This post ties a drone's battery carrier to the hub deck above it. Three stand at equal angles, so we need 36 a year.

Take the carrier's top face as zero, with z up. The carrier is 3 mm thick. The deck's underside lies at 216 mm, and the deck is 3 mm thick too. Both have a 9 mm hole on the post's axis, for M8. Under the carrier an 8 mm thick clevis shares that hole and takes a leg strut.

In a hard landing the hanging batteries and the strut pull the post lengthwise with 0.7 kN, and the strut's offset bends the lower end by 9 N m. Hanger rods and battery boxes stand close by, so stay within 20 mm of the axis. Expect rain.

The post has to hold two plates 216 mm apart and take a pull and some bending, so a plain round bar with a thread in each end is enough. I turn it from 16 mm bar in 6061-T6, anodised against the rain, and face it to 216 mm, because that length sets the carrier's level.

Each end has an M8 thread 18 mm deep in a 23 mm hole, room for more than two diameters of steel screw in aluminium. The weakest section is the ring round the thread: 9 N m on 377 mm³ is 24 MPa, and 700 N on 151 mm² adds 5. The alloy yields at about 275 MPa. At 16 mm the post also keeps well clear of its neighbours.

The model, in FreeCAD:

```python
"""Carrier post."""

import FreeCAD as App
import Part
from FreeCAD import Vector

PLATE = 3  # decks, carrier and brackets
HUB_Z = 930
WALL_H = 264
DECK_Z = HUB_Z - WALL_H / 2 - PLATE  # underside of the lower deck
POST_D = 16
POST_TAP = (18, 23)
CARRIER_Z = 576
BOX_Z = CARRIER_Z + PLATE


def blind_hole(at, along, diameter, thread, depth, core):
    """A tapped hole: the thread at its major diameter, then the tap drill."""
    hole = Part.makeCylinder(diameter / 2, thread, at, along)
    return hole.fuse(Part.makeCylinder(core / 2, depth, at, along)).removeSplitter()


POST_L = DECK_Z - BOX_Z


def make_carrier_post():
    post = Part.makeCylinder(POST_D / 2, POST_L)
    for z, way in ((0, 1), (POST_L, -1)):
        post = post.cut(blind_hole(Vector(0, 0, z), Vector(0, 0, way), 8, *POST_TAP, 6.8))
    return post.removeSplitter()


result = make_carrier_post()
Part.show(result)
```
